Disposable barrel of a 5 mL syringe tip for a motor-driven dispenser; 10,000 a year go out with the instruments. Lengths run down from the flange's underside.

- Top: flange 24 mm across, 2 mm thick. It slides sideways into a slot 20 mm wide with a round end, in a foot 2 mm thick.
- The piston's face travels 54 mm for 5 mL and ends 67.6 mm down. Its lip is made 0.15 mm wider than the bore, and it enters from above.
- Volume within 1%, even along the stroke.
- Push on the piston up to 34 N with the nozzle blocked.
- Nozzle reaches 40 mm into a tube with an 8 mm mouth.
- The user must see the liquid and read whole millilitres.
- Touches water, ethanol and bleach; thrown away after use.

5 mL in 54 mm of travel asks for a bore of 10.86 mm. The 10.9 mm drawn gives 5.04 mL, 0.8% too much, and leaves the moulding only 0.01 mm before the volume is 1% over. The bore must become 10.86 mm before the mould is made; 0.05 mm either way then stays within 1%. I keep the bore straight, without draft: half a degree would change the volume per millimetre by 18% from end to end. The core therefore needs a good polish to release.

Medical polypropylene is cheap, translucent and resists these liquids. Around the bore the wall is 1.1 mm, and so is the floor. With 34 N the pressure is 0.36 MPa. Where the scale is cut 0.3 mm deep, the hoop stress is 0.36 x 5.45 / 0.8 = 2.5 MPa.

Below the flange a collar 19.8 mm across centres the barrel in the slot's round end. Above the bore a funnel squeezes the piston's lip in gently.

The nozzle is 48 mm long and tapers from 5.6 mm to 1.8 mm outside, with a 1 mm mouth. Six ticks, 10.8 mm apart, mark the millilitres. They lie on one side, so one slide can form them.

CAD program (CadQuery, mm):

```python
"""Tip barrel. x runs down the axis; x = 0 is the foot's lower face, 2 mm below the flange's underside."""

import cadquery as cq

FOOT = 2
SLOT_R = 10
BORE, BARREL_D, BARREL_FLOOR, BARREL_WALL, NOZZLE_END, SCALE = 10.9, 13.1, 66, 1.1, 115, 54
TICK = (0.6, 4, 0.3)
FLANGE_D, FLANGE_T = 24, 2


def outline(corners):
    """A face through corners (x, y) or (x, y, radius)."""
    points = [c[:2] for c in corners]
    sketch = cq.Sketch().polygon(points + points[:1])
    for x, y, radius in (c for c in corners if len(c) == 3):
        sketch = sketch.reset().vertices(cq.selectors.NearestToPointSelector((x, y, 0))).fillet(radius)
    return sketch.reset()


def turned(corners):
    """A half section (x, radius), turned about x."""
    return cq.Workplane("XY").placeSketch(outline(corners)).revolve(360, (0, 0, 0), (1, 0, 0))


def barrel_room():
    """Funnel, bore and nozzle."""
    top = -FOOT - FLANGE_T
    return turned([(top, 0), (top, 8.8), (-FOOT, 8.6), (0.5, 6.7, 4), (7, BORE / 2, 10), (BARREL_FLOOR, BORE / 2), (BARREL_FLOOR, 2.1), (NOZZLE_END - 3, 0.9), (NOZZLE_END, 0.5), (NOZZLE_END, 0)])


top, r, end = -FOOT - FLANGE_T, BARREL_D / 2, BARREL_FLOOR + BARREL_WALL
barrel = turned([(top, 0), (top, FLANGE_D / 2, 0.4), (-FOOT, FLANGE_D / 2), (-FOOT, SLOT_R - 0.1), (-1.2, SLOT_R - 0.1), (1.2, 7.8, 4), (7.4, r, 10), (end, r, 0.8), (end, 2.8, 0.5),
                 (NOZZLE_END - 2.5, 1.5), (NOZZLE_END, 0.9), (NOZZLE_END, 0)])
barrel = barrel.cut(barrel_room())

# A tick for each millilitre, on a line
ticks = (
    cq.Workplane("XY", origin=(BARREL_FLOOR - 0.4 - SCALE / 2, -3.4, 0))
    .rect(SCALE + TICK[0], TICK[0])
    .extrude(r + 1)
    .center(0, TICK[1] / 2)
    .rarray(SCALE / 5, 1, 6, 1)
    .rect(*TICK[:2])
    .extrude(r + 1)
    .cut(cq.Workplane("YZ").circle(r - TICK[2]).extrude(end))
)

result = barrel.cut(ticks)
```
